- Light stripe that decorates a black ABS arch on a toy robot; a child sticks it on.
- It lies in a curved groove, 2 mm deep. Datum: the arch's centre and the middle of the arch segment.
- Groove floor: radius 55.7 to 60.5 mm, from −44.8° to +40.7°.
- A joint's opening breaks through the floor between −44.8° and −44.3°. The sticker must not cover it.
- Handled often, dry, in sunlight.
- Four per toy, 800,000 a year.

The groove sets the outline, so what remains is how much room a child needs to place the stripe. I leave about 0.3 mm along both curved edges: radius 56.0 to 60.2 mm, a stripe 4.2 mm wide. That is close enough to look filled, without the film climbing the walls.

The two ends differ, because errors add up along an 84 mm strip. It runs from −43° to +40.3°. That leaves 0.4 mm at the groove's plain end, where placing starts, and 1.3 mm to the joint's opening.

Self-adhesive PET film, 0.1 mm thick, lies flat, well below the groove's edge, where fingers do not catch it. A steel-rule die cuts the whole outline in one stroke.

The part in OpenSCAD (millimetres):

```openscad
// Arch sticker.

$fn = 360;

WALL = 1.2;
LEAD = 0.3;  // room along each curved edge of the groove
FILM = 0.1;  // stickers
ARCH_RIB = 60.5;
ARCH_IN = 54.5;
ARCH_STICKER = [-43, 40.3];

// A piece of a ring.
module sector(inner, outer, start, end, height) {
    rotate([0, 0, start])
        rotate_extrude(angle = end - start)
            translate([inner, 0])
                square([outer - inner, height]);
}

sector(ARCH_IN + WALL + LEAD, ARCH_RIB - LEAD, ARCH_STICKER[0], ARCH_STICKER[1], FILM);
```
